Until a fibre connector is plugged in, its polished ferrule tips must be kept from dust and touch, and this part covers one of them; fingers pull it off and may put it back. The ferrule is 1.249 mm in diameter and stands 1.8 proud of the plug's nose, its last 0.4 chamfered. Around it the nose has a bore of 3.1, 3.4 deep, in a 4.47 square frame, and the next ferrule, capped as well, is 6.25 away. Four go on every cord, 800,000 a year, and it need not seal against water.

The grip comes from a tapered blind bore, 1.4 mm at the mouth and 1.05 at the floor. It reaches the ferrule's 1.249 mm about 0.7 mm ahead of the nose and is 0.05 mm tighter where the chamfer starts, so the cap goes on until it holds, whatever the small differences in moulding. The floor lies 1.5 mm beyond the tip, so nothing touches the polish.

The stem, 3.0 mm or less, enters the plug's nose bore by 1.6 mm and shields the ferrule's sides. At the front a 4.7 mm flange gives fingernails an edge and leaves 1.55 mm to the next cap.

Polypropylene is soft enough to stretch over the ferrule without marking it, and cheap. The mould parts at the flange's rim, with stem and bore pin in one half and no slides.

CAD program (CadQuery, mm):

```python
"""Dust cap."""

import cadquery as cq

TIP_X = 1.8
CAP_D, CAP_FLANGE_D, CAP_FRONT, CAP_REAR = 3.0, 4.7, 4.3, -1.6
CAP_MOUTH, CAP_BORE = 1.4, 1.05  # a taper with room to spare: the cap goes on until it grips


def turned(points):
    """Revolves an outline of (x, diameter) about the X axis."""
    return (
        cq.Workplane("XY")
        .polyline([(x, d / 2) for x, d in points])
        .close()
        .revolve(360, (0, 0, 0), (1, 0, 0))
    )


rim, floor = CAP_FRONT - 0.6, TIP_X + 1.5
cap = turned([
    (CAP_FRONT, 0), (CAP_FRONT, CAP_FLANGE_D), (rim, CAP_FLANGE_D), (rim - 0.8, CAP_D), (CAP_REAR + 0.2, CAP_D - 0.1),
    (CAP_REAR, CAP_D - 0.4), (CAP_REAR, CAP_MOUTH + 0.3), (CAP_REAR + 0.4, CAP_MOUTH), (floor, CAP_BORE), (floor, 0),
])
cap = cap.faces(">X").edges().fillet(0.2)

result = cap
```
